- Joins the end of a curved sheet guard to the straight side plate that carries on from it. One sits at the top of a conveyor's spiral, one at the bottom, with the directions reversed.
- Datum: the line where curve and straight meet.
- Side plate: starts 2 mm from the line on the straight side. The tie lies against its inner face.
- Guard: 1.9 mm sheet that ends on the line, its inner face practically flush with the side plate's. Two M8 x 12 screws come through it from outside, 10 mm from the line and 52 mm apart in height. At the bottom of the spiral the lower one also holds a 1.5 mm sheet apron that lies outside the guard.
- A cross member stands against the same side plate from 29 mm on.
- Load: a quarter of a 9 kg guard section, about 22 N, and cartons that lean on the guard. At the bottom, also a third of the 4.5 kg apron, about 15 N.
- No room for a spanner behind it.
- 800 a year.

The screws can only be turned from outside, so the tie has to hold their threads. It is a flat piece of 7.94 mm S235, laser-cut and tapped with two M8 holes 52 mm apart. That thickness gives a thread about as long as the screw's diameter; the load is small, but the screws come out whenever the guard does.

The plate is 46 mm wide and 76 mm high. On the guard's side it reaches 19 mm past the joint line, 9 mm beyond the screws' centres. On the other side it reaches 27 mm, which gives 25 mm of overlap on the side plate for welding and stops 2 mm short of the cross member.

Guard and side plate have their inner faces in line, so a flat tie serves both without a step or a bend.

The holes lie evenly about mid-height. Turned over, the same piece therefore fits the other end of the spiral, where curve and straight change sides.

CAD program (build123d, mm):

```python
"""Guard tie."""

from math import acos, sin, tan
from build123d import *

PLATE_8 = 7.94
GUARD_SCREW_Z, SEAM_SCREW_Y = (-72, -124), 10
CHAIR_LEG = 19
ARM_Y = 29
X, Y, Z = Vector(1, 0, 0), Vector(0, 1, 0), Vector(0, 0, 1)
SIDES = (-1, 1)
UP = (Align.CENTER, Align.CENTER, Align.MIN)
CUT = Mode.SUBTRACT


def facing(point, way):
    """A place whose z points that way: a screw's head, a nut's free face."""
    way = Vector(way)
    return Plane(point, x_dir=X if abs(way.X) < 1e-9 else Z.cross(way), z_dir=way).location


def outline(points):
    """A face through corners (u, v) or rounded corners (u, v, radius)."""
    corners, runs = [Vector(*p[:2]) for p in points], []
    for k, p in enumerate(points):
        here = corners[k]
        if len(p) == 2:
            runs.append([here])
            continue
        back, on = (corners[k - 1] - here).normalized(), (corners[(k + 1) % len(points)] - here).normalized()
        half = acos(back.dot(on)) / 2
        runs.append([here + back * (p[2] / tan(half)), here + (back + on).normalized() * (p[2] / sin(half) - p[2]), here + on * (p[2] / tan(half))])
    edges = []
    for run, following in zip(runs, runs[1:] + runs[:1]):
        if len(run) == 3:
            edges.append(Edge.make_three_point_arc(*run))
        if (run[-1] - following[0]).length > 1e-6:
            edges.append(Edge.make_line(run[-1], following[0]))
    return Face(Wire(edges))


def rect(u0, u1, v0, v1, radius=0):
    return [(u, v, radius) if radius else (u, v) for u, v in ((u0, v0), (u1, v0), (u1, v1), (u0, v1))]


def prism(axis, points, start, end, mode=Mode.ADD):
    """Extrudes an outline along an axis; it is given in (y, z) for "x", (x, z) for "y" and (x, y) for "z"."""
    plane, way = {"x": (Plane.YZ, X), "y": (Plane.XZ, Y), "z": (Plane.XY, Z)}[axis]
    extrude(Pos(way * start) * (plane * outline(points)), abs(end - start), dir=way * (end - start), mode=mode)


def boss(places, d, height, mode=Mode.ADD):
    with Locations(*places):
        Cylinder(d / 2, height, align=UP, mode=mode)


def drill(places, d, depth=20):
    """Holes under the heads of screws."""
    boss([p * Pos(0, 0, -depth) for p in places], d, depth + 1, CUT)


with BuildPart() as p:
    half = (GUARD_SCREW_Z[0] - GUARD_SCREW_Z[1]) / 2
    prism("x", rect(-CHAIR_LEG, ARM_Y - 2, -half - 12, half + 12, 4), -PLATE_8, 0)
    drill([facing((0, -SEAM_SCREW_Y, s * half), X) for s in SIDES], 8)

result = p.part
```
